- Fixing point on a vacuum chamber for the clamp that pulls its door shut.
- Datum: clamp's centre line on the front face of the chamber's stainless collar; x right, toward the cabinet's side.
- The anchor stands on the collar, which ends at x 16.
- A mica pad lies 25 mm in front of the collar. Through it come two M5 screws at x ±11, which enter the anchor by 9 mm.
- Pull: 2.5 kN straight forward, when the clamp's knob is turned hard.
- Sheet-metal walls of the cabinet stand at x -19 and x 19. They must not touch the anchor, which gets about as hot as the collar, 200 °C.
- One per oven, 400 a year.

Two screws 22 mm apart have to fit between cabinet walls 38 mm apart, so a rectangular block suits better than a round post. I mill it from 304 stainless, the collar's own alloy, to 32 x 20 x 25 mm. That leaves 3 mm of air to each wall, and the outer end comes flush with the collar's edge. The 25 mm length reaches from collar to mica.

Each screw carries 1250 N, or 88 MPa on the 14.2 mm² of an M5 thread. They enter 9 mm, 1.8 times their diameter, so the stainless thread isn't the weak point. The holes are threaded 14 mm deep, so the screws can't bottom before they clamp. They are blind, which leaves the welded face whole.

The block itself is barely loaded: 2500 N on the 600 mm² left beside the threads is about 4 MPa.

The part in CadQuery (millimetres):

```python
"""Clamp anchor. Origin: the middle of its front face, which meets the mica; z points forward, and the collar's face lies at z = -25."""

import cadquery as cq

PITCH = {3: 0.5, 4: 0.7, 5: 0.8, 6: 1, 8: 1.25}
POINT = 0.6
RECESS = 30
BREAK_T = 5
PAD_T = 10
POST_L = RECESS + BREAK_T - PAD_T
ANCHOR_W, ANCHOR_H, ANCHOR_THREAD = 32, 20, 14
CLEVIS_SCREW_X = 11


def tapped(d, depth, pitch=None):
    """The room of a blind tapped hole that runs down from z = 0, with its run-out and drill point."""
    pitch = pitch or PITCH[d]
    core, floor = round(d - pitch, 1) / 2, -depth - 3 * pitch
    return (
        cq.Workplane("XZ")
        .polyline([(0, 0), (d / 2, 0), (d / 2, -depth), (core, -depth), (core, floor), (0, floor - POINT * core)])
        .close()
        .revolve(360, (0, 0, 0), (0, 1, 0))
    )


screw_hole = tapped(5, ANCHOR_THREAD)

anchor = (
    cq.Workplane("XY")
    .rect(ANCHOR_W, ANCHOR_H)
    .extrude(-POST_L)
    .cut(screw_hole.translate((-CLEVIS_SCREW_X, 0, 0)))
    .cut(screw_hole.translate((CLEVIS_SCREW_X, 0, 0)))
)

result = anchor
```
